A controller box for school rovers has two of these walls, left and right, so 1,000 are needed a year. Measured from the middle of the wall's lower edge, the acrylic base below has slots 10.3 x 3.3 mm, 3 mm deep, at 28 mm to each side. The end walls, also 3 mm acrylic, butt against the inner face; their outer faces are 84 mm apart. A 3 mm lid drops in from above until its top is 58 mm up. It rests on this wall by one tab, 10 mm wide, at mid-length, which may press down with 50 N and should end flush with the outer face. On one side of the box the lid also pushes the wall outward by 0.15 mm at two points 18 mm apart, and relies on the wall to spring back.

One outline should serve left and right, so everything is symmetrical about mid-length. It is laser cut from 3 mm acrylic, which cements to the base and end walls and bends the 0.15 mm that the lid asks.

The plate is 84 x 58 mm and covers the edges of both end walls, which gives each corner a 3 mm wide cement face. Two tabs, 10 mm long and 3 mm deep, fill the base slots with 0.3 mm of play and end flush underneath.

The lid's tab sits in a notch 10.3 mm wide and 3 mm deep in the top edge. Its floor carries the 50 N over 10 x 3 mm, or 1.7 MPa. The notch is open at the top, so the lid lifts straight out.

CAD program (OpenSCAD, mm):

```openscad
// Side wall.

$fn = 96;

sheet = 3;
box_d = 84;
box_h = 58;  // above the base
tab = 10;
play = 0.3;  // of the lid's tab in its notch
side_tabs = [-28, 28];

eps = 0.01;

// A wall that stands on y = 0, with tabs below it and, if asked, a notch for the lid.
module wall_outline(width, height, tabs, notch) {
    difference() {
        union() {
            translate([-width / 2, 0])
                square([width, height]);
            for (x = tabs)
                translate([x - tab / 2, -sheet])
                    square([tab, sheet + eps]);
        }
        if (notch)
            translate([-(tab + play) / 2, height - sheet])
                square([tab + play, sheet + eps]);
    }
}

linear_extrude(height = sheet)
    wall_outline(box_d, box_h, side_tabs, notch = true);
```
